The upper deck of a low-cost quadcopter kit carries a 250 g battery on a stuck-on pad over its middle and rear, held by 12 mm straps, and a 150 g action camera near the front; at full throttle they press with 20 N and 12 N. From the frame's centre, x aft, it rests on M3 posts at x -68, -24, 24 and 59, y ±15. A 19 mm square camera pivots at x -57, 10 mm below the deck's underside and 7 mm from its own back, and tilts its lens up to 45° while being raised up to 1.8 mm. Propellers sweep circles of 63.5 mm radius round (±66, ±88) and need 3 mm of clearance; the battery lead and ties for the action camera and tail aerials must pass through, and 3,000 decks are made yearly.

Eight posts support the deck, so it is a flat 2 mm sheet of 3K twill carbon-epoxy laminate, with at least 55 GPa and 600 MPa in bending; its bending under load is still to be tested. It is drilled and routed.

The front is a fork, 21.6 mm wide inside, so the 19 mm camera can swing up between the prongs. A 1.5 mm bevel under the fork's edge clears the camera's top as it tilts back; all other cuts go right through, so the plate is routed underside up and a 90° cutter makes the bevel in the same setting. The prongs reach y ±20, which leaves 4.5 mm to the propellers.

Along each side, three recesses 2 mm deep keep the straps from sliding. They lie between the posts, so the screw holes keep their edge material.

Four windows lighten the plate, and one has a 4.6 mm notch for the battery lead. Slots of 6 × 1.5 mm at the front take the action camera's ties, and four of 4.5 × 2.5 mm at the tail take the aerials'.

The part in FreeCAD (millimetres):

```python
"""Top plate."""

import math
import FreeCAD as App
import Part
from FreeCAD import Vector

TOP_T = 2
FRONT_POST_X, MID_POST_X, REAR_POST_X, POST_Y = -68, 24, 59, 15
NOSE_X, TAIL_X, DECK_Y = -71.5, 62, 18
POSTS = [(x, side * POST_Y) for x in (FRONT_POST_X, -MID_POST_X, MID_POST_X, REAR_POST_X) for side in (-1, 1)]
DECK_HOLE = 3.2
DECK_CORNER_R, WINDOW_R = 3, 1.5
FORK_X, FORK_Y, FORK_R = -51.8, 10.8, 4.5
FORK_BEVEL, BEVEL_W = 1.5, 23  # 45 degrees under the fork's edge, for the tilted camera's top
BEVEL_X = FORK_X + FORK_BEVEL - FORK_R
PRONG_Y, PRONG_END_X, PRONG_RAMP, PRONG_R = 20, -57.5, 3, 4
STRAP_Y, STRAP_RAMP, STRAP_R = 16, 2, 1.5
STRAP_BAYS = [(-21, -1), (1, 21), (27, 53)]  # edge recesses that keep the battery straps in place
WINDOW_W = 13.5
FRONT_WINDOW_X = -36
MID_WINDOWS = [(-7.5, WINDOW_W), (10.5, WINDOW_W)]  # x, length
REAR_WINDOW = (37, 12.5)
LEAD_NOTCH, LEAD_NOTCH_D, LEAD_NOTCH_EDGE_R = (17.5, -6.5), 4.6, 0.5
TIE_SLOT_X, TIE_SLOT = (-59.5, -43.5), (6, 1.5)
AERIAL_SLOT_X, AERIAL_SLOT_Y, AERIAL_SLOT, AERIAL_SLOT_R = (48, 55), 4.8, (4.5, 2.5), 1
TIE_SLOTS = [(x, side * POST_Y) for x in TIE_SLOT_X for side in (1, -1)]
AERIAL_SLOTS = [(x, side * AERIAL_SLOT_Y) for x in AERIAL_SLOT_X for side in (1, -1)]


def mirrored(half):
    """The corners of an outline that is symmetric about x, from those on its +y side."""
    return half + [(x, -y, r) for x, y, r in reversed(half) if y]


def prism(wire):
    """A solid as thick as the plate, from a closed wire at z = 0."""
    return Part.Face(wire).extrude(Vector(0, 0, TOP_T))


def rounded_polygon(corners):
    """A closed wire through the (x, y, radius) corners, each rounded by its radius."""
    arcs = []
    for i, (x, y, radius) in enumerate(corners):
        corner = Vector(x, y, 0)
        before = Vector(*corners[i - 1][:2], 0)
        after = Vector(*corners[(i + 1) % len(corners)][:2], 0)
        a = (before - corner).normalize()
        b = (after - corner).normalize()
        half_angle = a.getAngle(b) / 2
        setback = radius / math.tan(half_angle)
        middle = corner + (a + b).normalize() * (radius / math.sin(half_angle) - radius)
        arcs.append((corner + a * setback, middle, corner + b * setback))
    edges = []
    for i, arc in enumerate(arcs):
        edges.append(Part.LineSegment(arcs[i - 1][2], arc[0]).toShape())
        edges.append(Part.Arc(*arc).toShape())
    return Part.Wire(edges)


def rounded_rectangle(x, y, length, width, radius):
    """A closed wire, centred on (x, y)."""
    dx, dy = length / 2, width / 2
    return rounded_polygon([(x - dx, y - dy, radius), (x + dx, y - dy, radius), (x + dx, y + dy, radius), (x - dx, y + dy, radius)])


def slot(length, width, z=0):
    """A closed wire with round ends, along x and centred on the z axis."""
    r = width / 2
    dx = length / 2 - r
    return Part.Wire([
        Part.LineSegment(Vector(-dx, -r, z), Vector(dx, -r, z)).toShape(),
        Part.Arc(Vector(dx, -r, z), Vector(dx + r, 0, z), Vector(dx, r, z)).toShape(),
        Part.LineSegment(Vector(dx, r, z), Vector(-dx, r, z)).toShape(),
        Part.Arc(Vector(-dx, r, z), Vector(-dx - r, 0, z), Vector(-dx, -r, z)).toShape(),
    ])


def round_notch(shape):
    """Rounds the two edges where the lead notch opens into its window."""
    on_notch = []
    for edge in shape.Edges:
        c = edge.CenterOfMass
        upright = math.isclose(c.z, TOP_T / 2, abs_tol=0.01)
        if upright and math.isclose(math.dist((c.x, c.y), LEAD_NOTCH), LEAD_NOTCH_D / 2, abs_tol=0.01):
            on_notch.append(edge)
    on_notch.sort(key=lambda e: e.CenterOfMass.x)
    return shape.makeFillet(LEAD_NOTCH_EDGE_R, on_notch[:2])


half = [(FORK_X, FORK_Y, FORK_R), (NOSE_X, FORK_Y, PRONG_R), (NOSE_X, PRONG_Y, PRONG_R), (PRONG_END_X, PRONG_Y, STRAP_R), (PRONG_END_X + PRONG_RAMP, DECK_Y, STRAP_R)]
for start, end in STRAP_BAYS:
    half += [(start, DECK_Y, STRAP_R), (start + STRAP_RAMP, STRAP_Y, STRAP_R), (end - STRAP_RAMP, STRAP_Y, STRAP_R), (end, DECK_Y, STRAP_R)]
corners = mirrored(half + [(TAIL_X, DECK_Y, DECK_CORNER_R)])[::-1]
plate = prism(rounded_polygon(corners))

# the bevel runs out in the fork's corners
bevel = Part.makeLoft([slot(BEVEL_W, 2 * FORK_R), slot(BEVEL_W - 2 * TOP_T, 2 * (FORK_R - TOP_T), TOP_T)], True, True)
bevel.rotate(Vector(0, 0, 0), Vector(0, 0, 1), 90)
bevel.translate(Vector(BEVEL_X, 0, 0))
plate = plate.cut(bevel)

for x, length in ((FRONT_WINDOW_X, WINDOW_W), *MID_WINDOWS, REAR_WINDOW):
    plate = plate.cut(prism(rounded_rectangle(x, 0, length, WINDOW_W, WINDOW_R)))

# for the battery lead; the pad on top has the same notch
notch = Part.makeCylinder(LEAD_NOTCH_D / 2, TOP_T)
notch.rotate(Vector(0, 0, 0), Vector(0, 0, 1), 135)  # keeps the seam inside the window
notch.translate(Vector(*LEAD_NOTCH, 0))
plate = round_notch(plate.cut(notch))

# ties for an action camera in front, and for the aerials behind
cuts = [prism(slot(*TIE_SLOT)).translated(Vector(x, y, 0)) for x, y in TIE_SLOTS]
cuts += [prism(rounded_rectangle(x, y, *AERIAL_SLOT, AERIAL_SLOT_R)) for x, y in AERIAL_SLOTS]
cuts += [Part.makeCylinder(DECK_HOLE / 2, TOP_T, Vector(x, y, 0)) for x, y in POSTS]
plate = plate.cut(cuts)

result = plate
Part.show(result)
```
